This pawl stops anything but the right key from turning the cam of a guard switch. A mirrored one works on the cam's other side. Datum: cam axis and mid-plane; x towards the cam's follower, y up, z outwards (mm).
- Cam: 4.4 thick, radius 9, turning anticlockwise. Once it has turned 8° from rest, a notch in its rim offers a face on the line from (5.3, 5.7) to (5.7, 7.8); this pawl may use z above 0.1.
- Pivot: a bearing 3.15 wide, centred on (-3.4, 8.7), in a cheek from z 6.45 to 8.25.
- The cam's pin, Ø3, passes through at the origin.
- Key: runs down the line x -6.6 or along y -6.6 towards +x. Its prongs, 2 thick, lie outside z 2.6 and lead by 4.5. They must free the cam; a flat strip must not.
- Rails stand beyond x -7.9, outside z 5.2, and below y -7.9, outside z 5.3.
- Spring: Ø3.6, bore 3.1, 0.35 to 0.9 N, fixed seat at (8.8, -0.4), z 4.3, rising 28° from the x axis.
- 30,000 a year.

The spring gives under 1 N, so the pawl must swing freely. I mould it in acetal, which slides well on steel, as a 4 mm thick plate beside the cam with a 3 mm stub for its pivot.

- **Dog:** it reaches in to 0.15 mm from the cam's mid-plane. Its face is nearly square to the line from the pivot, so a forced cam pushes towards the pivot and does not lift it.
- **Lobes:** there is one in each key path, and both lie behind the cam's teeth. A flat strip meets the blocked cam first; prongs pass beside it and push the lobe.
- **Limits:** a curved slot 3.5 mm wide runs round the 3 mm pin and stops the swing at both ends.
- **Rails:** the upper lobe is thinned at z = 4.8, to pass between them.
- **Spring:** a 2.6 mm pip stands 1 mm into its bore.

The mould parts on the middle plane of the plate, through the pip.

The model, in build123d:

```python
"""Near lock. A pawl beside the cam, with a lobe in each path of the key. Both lobes lie behind the cam's teeth: a blade
meets the locked cam first, and only prongs that straddle it reach them. z = 0 is the middle of the cam"""

from build123d import *

PLAY = 0.15
SIDES = (-1, 1)
HEAD_L = 24
HEAD_W = 24.9
KEY_OFFSET = 6.6
THROAT = 2.5
RAIL_Y = 6.4
RAIL_W = 2.2
RAIL_OFFSET = KEY_OFFSET + THROAT / 2 + 0.05
SHAFT_D = 3
CHEEK_Y = 6.45
CHEEK_T = 1.8
LOCK_Y = 4.3
LOCK_T = 4
LOCK_SWING = 19
LOCK_PIVOT, PIVOT_D = Vector(-3.4, 8.7), 3
DOG = [(5.3, 5.7), (5.7, 7.8), (2.8, 8.7), (2.8, 7.8)]  # its face is square to the line from the pivot
TOP_LOBE = [(-4.9, 6.6), (-3.1, 4.2), (-5, 1), (-9.1, -2.2), (-4.6, -2.7)]
END_LOBE = [(-1.5, -5), (-0.7, -7.1), (1.9, -7.9)]
LOCK_SEAT = Location((1.5, -4.3), 28)  # of its spring
LOCK_SPRING = (0.25, 3.6, 7, 11, 8.3)


def span(x0, x1, width, radius=0, y=0, mode=Mode.ADD):
    """Sketches a rectangle from x0 to x1, centred on y."""
    with BuildSketch(mode=Mode.PRIVATE) as shape:
        with Locations(((x0 + x1) / 2, y)):
            RectangleRounded(x1 - x0, width, radius) if radius else Rectangle(x1 - x0, width)
    return add(shape.sketch, mode=mode)


def polar(radius, angle):
    return Vector(radius, 0).rotate(Axis.Z, angle)


middle = Plane.XY.offset(LOCK_Y)
seat = [(LOCK_SEAT * Pos(0, s * LOCK_SPRING[1] / 2)).position for s in SIDES]
with BuildPart() as lock:
    with BuildSketch(middle) as outline:
        Polygon(*DOG[:3], LOCK_PIVOT + polar(PIVOT_D / 2, 75), LOCK_PIVOT + polar(PIVOT_D / 2, 180),
                *TOP_LOBE, *END_LOBE, *seat, (SHAFT_D, -1), (SHAFT_D, SHAFT_D), align=None)
        fillet(outline.vertices().sort_by(Axis.X)[0], 0.4)
        fillet(outline.vertices().sort_by(Axis.Y)[:2], 0.6)
        with Locations(LOCK_PIVOT):
            Circle(PIVOT_D / 2)
        # the shaft stops it at both ends of a slot
        with BuildLine(mode=Mode.PRIVATE):
            swing = RadiusArc((0, 0), LOCK_PIVOT - LOCK_PIVOT.rotate(Axis.Z, -LOCK_SWING), LOCK_PIVOT.length)
        SlotArc(swing.edge().trim(0.08, 0.95), SHAFT_D + 0.5, mode=Mode.SUBTRACT)
        with Locations((0.3, 5.4)):
            Circle(1.4, mode=Mode.SUBTRACT)
    extrude(amount=LOCK_T / 2, both=True)
    with BuildSketch(Plane.XY.offset(RAIL_Y - RAIL_W / 2 - 0.5)):
        span(-HEAD_L, 0.4 - RAIL_OFFSET, HEAD_W)
    extrude(amount=LOCK_T, mode=Mode.SUBTRACT)
    with BuildSketch(middle):
        Polygon(*DOG, align=None)
    extrude(amount=PLAY - LOCK_Y)
    with BuildSketch(middle):
        with Locations(LOCK_PIVOT):
            Circle(PIVOT_D / 2)
    extrude(amount=CHEEK_Y + CHEEK_T - 0.3 - LOCK_Y)
    with Locations(middle * LOCK_SEAT):
        Cylinder(LOCK_SPRING[1] / 2 - 0.5, 2, rotation=(0, 90, 0))

result = lock.part
```
